Sheets of this shape, stacked 120 mm long, close the magnetic circuit round the twelve teeth of an eight-pole motor that runs to 3,000 r/min. On the common axis, each tooth is 14 mm wide and ends in a dovetail, 8.96 mm wide at radius 69.98 and 11.46 mm at radius 72.98, over which the stack slides lengthwise. Outside, an aluminium frame with a 160 mm bore is shrunk on hot. It must still grip at 100 °C against 88 N m. A 6 mm pin in the frame, its tip at radius 77, guides the stack and lies in line with one tooth. The yearly need is 960,000 sheets.

At 3,000 r/min eight poles give 200 Hz, so the stack is built from 0.5 mm M400-50A sheet. Almost a million a year pays for a progressive die.

The outside is 160.22 mm. Aluminium gains 0.15 mm on steel between 20 and 100 °C, which leaves 0.07 mm of grip. Inside, twelve flats lie at radius 70, with pockets that clear the dovetails by 0.02 mm at the back and about 0.01 mm on each flank.

Neighbouring teeth are 120 electrical degrees apart, so the yoke carries 0.58 of a tooth's flux and would want 8.1 mm for the same density. It has 7.6 mm at the narrowest place between teeth, so it runs about 6% denser there. I accept that for deeper slots. The notch for the pin is 6.3 mm wide, 0.15 mm clear a side.

The corners of the pockets and the notch have a radius of 0.25 mm, half the sheet's thickness, because sharp punches would not stay so. The notch's mouth stays sharp: the notch is punched before the outline, and the two cuts cross there. The twelve blunt corners where the flats meet between teeth are drawn sharp too; the punch will round them, which leaves only 0.01 mm more steel there. The teeth's dovetails need the same radius, or their sharp heads would reach 0.17 mm into the pockets' rounded corners and jam. I ask their designer for 0.25 mm at heads and necks, which keeps the play all round.

The model, in build123d:

```python
"""Lamination. The yoke."""

import math
from build123d import *

DRAFT = 1
SHRINK = 0.22  # on the core's diameter: the aluminium frame still grips by 0.07 at 100 C, and lets go at 140 C
STATOR_D = 160
CORE_NOTCH_W, CORE_NOTCH_H = 6.3, 76.5
SLOTS = 12
FIRST_TOOTH = 90
LAMINATION_T = 0.5
CORNER_R = LAMINATION_T / 2  # punches would not stay sharper; the teeth's dovetails need the same
SLOT_FLOOR = 70
DOVETAIL_NECK = 9
DOVETAIL_HEAD = 11.5
DOVETAIL_H = 3


def turn(point, angle):
    a = math.radians(angle)
    return (point[0] * math.cos(a) - point[1] * math.sin(a), point[0] * math.sin(a) + point[1] * math.cos(a), *point[2:])


def lean(height, angle=DRAFT):
    return height * math.tan(math.radians(angle))


def outline(points, plane=Plane.XY):
    """A closed outline through corners (x, y) or (x, y, radius)."""
    with BuildSketch(plane) as sketch:
        with BuildLine():
            Polyline(*[p[:2] for p in points], close=True)
        make_face()
        for radius in {p[2] for p in points if len(p) > 2}:
            wanted = [p[:2] for p in points if len(p) > 2 and p[2] == radius]
            fillet([v for v in sketch.vertices() if any(math.dist((v.X, v.Y), p) < 1e-4 for p in wanted)], radius)
    return sketch.sketch


TOOTH_ANGLES = [FIRST_TOOTH + k * 360 / SLOTS for k in range(SLOTS)]
HALF_SLOT = 180 / SLOTS


def mirrored(half):
    """Corners from one side of the x axis to the other."""
    return half + [(x, -y, *rest) for x, y, *rest in half[::-1]]


def dovetail(play=0):
    """One flank of the dovetail at the end of the tooth that lies on +x."""
    return [(SLOT_FLOOR - play, play - DOVETAIL_NECK / 2, CORNER_R), (SLOT_FLOOR + DOVETAIL_H - play, play - DOVETAIL_HEAD / 2, CORNER_R)]


def notch_points():
    """The notch in the core's back, behind a tooth, that runs on the frame's pin."""
    return [turn(p, FIRST_TOOTH) for p in mirrored([(STATOR_D / 2 + 1, CORE_NOTCH_W / 2), (CORE_NOTCH_H, CORE_NOTCH_W / 2, CORNER_R)])]


flat = [*mirrored(dovetail()), (SLOT_FLOOR, lean(SLOT_FLOOR, HALF_SLOT))]
with BuildPart() as part:
    with BuildSketch():
        Circle((STATOR_D + SHRINK) / 2)
        add(outline([turn(p, a) for a in TOOTH_ANGLES for p in flat]), mode=Mode.SUBTRACT)
        add(outline(notch_points()), mode=Mode.SUBTRACT)
    extrude(amount=LAMINATION_T)

result = part.part
```
